When an underwater inspection vehicle of 12.4 kg backs into a pipe or ledge at the height of its float, the float's rear corners need protection; this part covers one of them, and turned over it must fit the opposite one. Take the joint plane of the float as z = 0. The float's wall runs at x −214 and y 116.5 and turns the corner on a radius of 18 mm. Round it goes a rim that stands out 12 mm and is 9.5 mm high, centred on the joint, with M3 bolt holes at (−195, 123) and (−220.5, 90). Sun, salt water and rough steel are normal. 100 a year.

The rim is stiffer than any bolt, so the bumper wraps it as a channel and passes knocks into it. I leave 0.2 mm between the groove's floor and the rim: a blow closes that gap and goes into the rim, while two M3 bolts mainly keep the piece on. In height the groove is 9.9 mm, 0.2 mm of play above and below the rim: its roof prints rough over the supports, and at 9.5 mm, the same as the rim, the piece would jam or not go on at all. The bolts get lock nuts, tightened only until they touch, since a hard pull would bend the groove's sides in by that play and could crack them.

Outside the rim there are 4.8 mm of plastic, and 5.05 above and below it, 20 mm high in all. The piece runs round the corner from x −186 on the side to y 80 across the stern, just past both bolts. Its edges are bevelled by 1.5 mm, so they slide off an obstacle and don't catch.

ASA suits sun and sea water. It is printed lying flat, with supports in the groove; the layers then follow the corner round. Top and bottom are alike, so one shape serves both corners.

The part in build123d (millimetres):

```python
"""Stern bumper."""

import math
from functools import cache
from build123d import *

TOP = (Align.CENTER, Align.CENTER, Align.MAX)
SIDES = (1, -1)  # port, starboard
CLEAR = {2: 2.4, 2.2: 2.6, 2.5: 2.9, 2.9: 3.4, 3: 3.4, 4: 4.5, 5: 5.5, 6: 6.6, 12: 13.5}
LEAD_IN = 0.5
PRINT_PLAY = 0.2
UPRIGHT_Y = 103.5
FLOAT_BOW = 223
FLOAT_STERN = -214
FLOAT_SIDE = 116.5
FLOAT_BOW_Y = 75
FLOAT_SWEEP = 17
NOTCH_R = 53
SHOULDER_R = 22
CORNER_R = 18
TRIM_W, TRIM_H, TRIM_GAP, BOLT_LINE, BUMPER_W, BUMPER_H, BUMPER_EDGE = 12, 4.75, 0.6, 6.5, 17, 10, 1.5
BOW_BUMPER_SPOTS, STERN_BUMPER_SPOTS = ((200, 89), (230, 50)), ((-195, 123), (-220, 90))
STERN_BUMPER_ENDS = (-186, 80)


def bore(places, d, depth):
    """Round holes down the z of each place."""
    with Locations(*places):
        Cylinder(d / 2, depth, align=TOP, mode=Mode.SUBTRACT)


def on_face(spots, z, way=1):
    """Places on a face across z, looking out of it."""
    return [Pos(x, y, z) * Rot(0 if way > 0 else 180, 0, 0) for x, y in spots]


@cache
def float_plan(grow=0):
    """The foot of the float's wall, grown outward."""
    gain = math.tan(math.radians(FLOAT_SWEEP)) * (FLOAT_BOW - NOTCH_R / 2)
    with BuildSketch() as plan:
        Polygon((FLOAT_STERN, 0), (FLOAT_BOW, 0), (FLOAT_BOW, FLOAT_BOW_Y), (NOTCH_R / 2, FLOAT_BOW_Y + gain), (-NOTCH_R / 2, FLOAT_SIDE), (FLOAT_STERN, FLOAT_SIDE), align=None)
        with Locations((0, UPRIGHT_Y)):
            Circle(NOTCH_R, mode=Mode.SUBTRACT)
        fillet(plan.vertices().filter_by(lambda v: v.Y > UPRIGHT_Y and abs(v.X) < NOTCH_R), SHOULDER_R)
        fillet(plan.vertices().filter_by(lambda v: v.Y > 1 and not FLOAT_STERN + 1 < v.X < FLOAT_BOW - 1), CORNER_R)
        mirror(about=Plane.XZ)
        if grow:
            offset(amount=grow)
    return plan.sketch


def on_bolt_line(spots):
    line = float_plan(BOLT_LINE).face().outer_wire()
    return [(round(p.X, 1), round(p.Y, 1)) for p in (line.closest_points(Vector(spot))[0] for spot in spots)]


def both_sides(spots):
    return [(x, s * y) for x, y in spots for s in SIDES]


BUMPER_BOLTS = both_sides(on_bolt_line(BOW_BUMPER_SPOTS + STERN_BUMPER_SPOTS))
ends = STERN_BUMPER_ENDS
sweep = 0

x, y = ends
far, side_end = math.copysign(2 * FLOAT_BOW, x), lambda at: x + math.tan(math.radians(sweep)) * (at - FLOAT_BOW_Y - BUMPER_W)
with BuildPart() as bumper:
    with BuildSketch() as plan:
        add(float_plan(BUMPER_W))
        add(float_plan(2 * TRIM_GAP), mode=Mode.SUBTRACT)
        Polygon((side_end(y), y), (far, y), (far, 2 * FLOAT_SIDE), (side_end(2 * FLOAT_SIDE), 2 * FLOAT_SIDE), align=None, mode=Mode.INTERSECT)
        fillet(plan.vertices().filter_by(lambda v: min(abs(v.Y - y), abs(v.X - side_end(v.Y))) < 0.01), BUMPER_EDGE + LEAD_IN)
    extrude(amount=BUMPER_H, both=True)
    chamfer(bumper.faces().filter_by(Axis.Z).edges(), BUMPER_EDGE)
    extrude(float_plan(TRIM_W + PRINT_PLAY), TRIM_H + PRINT_PLAY, both=True, mode=Mode.SUBTRACT)  # the rim's groove, with play outside, above and below
    bore(on_face(BUMPER_BOLTS, BUMPER_H), CLEAR[3], 2 * BUMPER_H)

result = bumper.part
```
